Holds the flight battery of a spraying drone, and lets one person swap it from the rear without tools.

Datum: hub axis; heights count down from the mounting face, which is the underside of two level tubes with their pads.
- Four M6 screws at 159.8 mm each side, 66.2 mm ahead and behind.
- Pack: 180 wide, 256 long, 94 high, 10 kg, on a 3 mm mat. Its middle is 48 mm behind the datum. Sockets and handle are at its rear end.
- Below: a tank deck, 113 mm down. In front: the tank's tower, 86 mm ahead of the datum. At the rear, screw heads hang 5.5 mm below the mounting face.
- Two 25 mm straps, one over the pack behind the tubes, one across its rear end. They stay on the tray.
- Load: twice the pack's weight, 196 N down; the pack mustn't slide in any direction.
- Wet, outdoors. 200 a year.

The pack has to hang between tubes above and a tank below, so the tray is a hat section: floor, two walls, and flanges that bolt up under the tubes. It is cut from 2.5 mm 5052, bent and powder coated.

At 108 mm deep it stays 5 mm clear of the tank's deck. The pack and mat take 97 mm above the floor, which leaves 8.5 mm to the mounting face and 11 mm to the bare tubes, but only 3 mm under the screw heads. Inside it is 185 mm wide for the 180 mm pack.

In front a tab 24 mm high stops the pack short of the tower. The straps go through pairs of slots in the walls and loop round the 6 mm bars between them, so they can't get lost.

The pack sits toward the rear, so each rear screw takes about 85 N, 65 mm out from the wall. Even if only the rear 80 mm of flange carried it, that is 85 x 65 / 83 mm³ = 66 MPa.

Windows lighten floor and walls.

CAD program (CadQuery, mm):

```python
"""Battery tray. A hat section that hangs under two level tubes.

Its origin lies on the hub axis, at the floor's underside. z points up, so the mounting face is at z = 108; y points to the rear.
"""

import math
import cadquery as cq

ARMS = 8
ARM_ANGLES = [360 / ARMS * (k + 0.5) for k in range(ARMS)]  # directions of the drone's arms; the tray's screws lie under four of them
CLEAR = {3: 3.4, 4: 4.3, 5: 5.5, 6: 6.6}  # clearance holes
PIVOT_R = 168
FRAME_SCREW = 5
FRAME_Y = (PIVOT_R + FRAME_SCREW) * math.cos(math.radians(ARM_ANGLES[0]))
HOOP_Y = (PIVOT_R + FRAME_SCREW) * math.sin(math.radians(ARM_ANGLES[0]))
CAGE_WINDOW_R = 6
BATTERY, BATTERY_Y = (180, 256, 94), 48
TRAY_T, TRAY_W, TRAY_DEPTH, TRAY_FLANGE_X, TRAY_FLANGE_L = 2.5, 190, 108, 174, 162
TRAY_STOP_W, TRAY_STOP_H = 160, 24  # the pack is pushed in against it
STRAP_REACH = 76
STRAP_BAR = 6
STRAP_SLOT = (3, 27)
MAT_T = 3
STRAP_Y, STRAP_Z = 128, 55  # one strap passes over the pack and one behind it; their ends stay on bars in the tray's walls


def windows(spans, low, high, corner):
    sketch = cq.Sketch()
    for a, b in spans:
        sketch = sketch.push([((a + b) / 2, (low + high) / 2)]).rect(b - a, high - low)
    return sketch.reset().vertices().fillet(corner)


TRAY_FRONT, TRAY_REAR, TRAY_HEEL = BATTERY_Y - BATTERY[1] / 2, BATTERY_Y + BATTERY[1] / 2, 24
TRAY_WINDOWS, TRAY_WINDOW_Z = [(-64, -8), (8, 64)], (20, 84)
TRAY_FLOOR_WINDOWS, TRAY_FLOOR_WINDOW_W = [(-60, 40), (56, 156)], 70


def strap_slots():
    """Two slots in each wall for each strap, which leave a bar between them."""
    width, length = STRAP_SLOT
    offsets = [side * (STRAP_BAR + width) / 2 - STRAP_REACH for side in (-1, 1)]
    return (
        cq.Sketch()
        .push([(STRAP_Y, TRAY_T + MAT_T + BATTERY[2] + d) for d in offsets])
        .rect(length, width)
        .push([(TRAY_REAR + d, STRAP_Z) for d in offsets])
        .rect(width, length)
        .reset()
        .vertices()
        .fillet(1)
    )


t, wall = TRAY_T, TRAY_W / 2  # bends have an inner radius of t and an outer radius of 2 * t
flange_end = TRAY_FRONT + TRAY_FLANGE_L

hat = (
    cq.Workplane("XZ", origin=(0, TRAY_REAR, 0))
    .moveTo(0, 0)
    .lineTo(wall - 2 * t, 0)
    .tangentArcPoint((2 * t, 2 * t))
    .lineTo(wall, TRAY_DEPTH - 2 * t)
    .tangentArcPoint((t, t))
    .lineTo(TRAY_FLANGE_X, TRAY_DEPTH - t)
    .lineTo(TRAY_FLANGE_X, TRAY_DEPTH)
    .lineTo(wall + t, TRAY_DEPTH)
    .tangentArcPoint((-2 * t, -2 * t))
    .lineTo(wall - t, 2 * t)
    .tangentArcPoint((-t, -t))
    .lineTo(0, t)
    .close()
    .extrude(BATTERY[1] - TRAY_T)
    .mirror("YZ", union=True)
)

stop = (
    cq.Workplane("YZ")
    .moveTo(TRAY_FRONT + 4 * t, 0)
    .lineTo(TRAY_FRONT + t, 0)
    .tangentArcPoint((-2 * t, 2 * t))
    .lineTo(TRAY_FRONT - t, TRAY_STOP_H)
    .lineTo(TRAY_FRONT, TRAY_STOP_H)
    .lineTo(TRAY_FRONT, 2 * t)
    .tangentArcPoint((t, -t))
    .lineTo(TRAY_FRONT + 4 * t, t)
    .close()
    .extrude(TRAY_STOP_W / 2, both=True)
)

slots = cq.Workplane("YZ").placeSketch(strap_slots()).extrude(TRAY_W, both=True)

rake = (
    cq.Workplane("YZ")
    .polyline([
        (flange_end, TRAY_DEPTH),
        (flange_end, TRAY_DEPTH - TRAY_HEEL / 2),
        (TRAY_REAR, TRAY_HEEL),
        (TRAY_REAR, TRAY_DEPTH),
    ])
    .close()
    .extrude(TRAY_FLANGE_X, both=True)
)

wall_windows = (
    cq.Workplane("YZ")
    .placeSketch(windows(TRAY_WINDOWS, *TRAY_WINDOW_Z, CAGE_WINDOW_R))
    .extrude(TRAY_W, both=True)
)

floor_windows = (
    cq.Workplane(cq.Plane(origin=(0, 0, 0), xDir=(0, 1, 0), normal=(0, 0, -1)))
    .placeSketch(windows(TRAY_FLOOR_WINDOWS, -TRAY_FLOOR_WINDOW_W / 2, TRAY_FLOOR_WINDOW_W / 2, CAGE_WINDOW_R))
    .extrude(TRAY_T, both=True)
)

tray = (
    hat.union(stop)
    .cut(slots)
    .cut(rake)
    .cut(wall_windows)
    .cut(floor_windows)
    .copyWorkplane(cq.Workplane("XY", origin=(0, 0, TRAY_DEPTH)))
    .pushPoints([(x, y) for x in (-FRAME_Y, FRAME_Y) for y in (-HOOP_Y, HOOP_Y)])
    .hole(CLEAR[6] + 0.4, TRAY_T)
)

result = tray
```
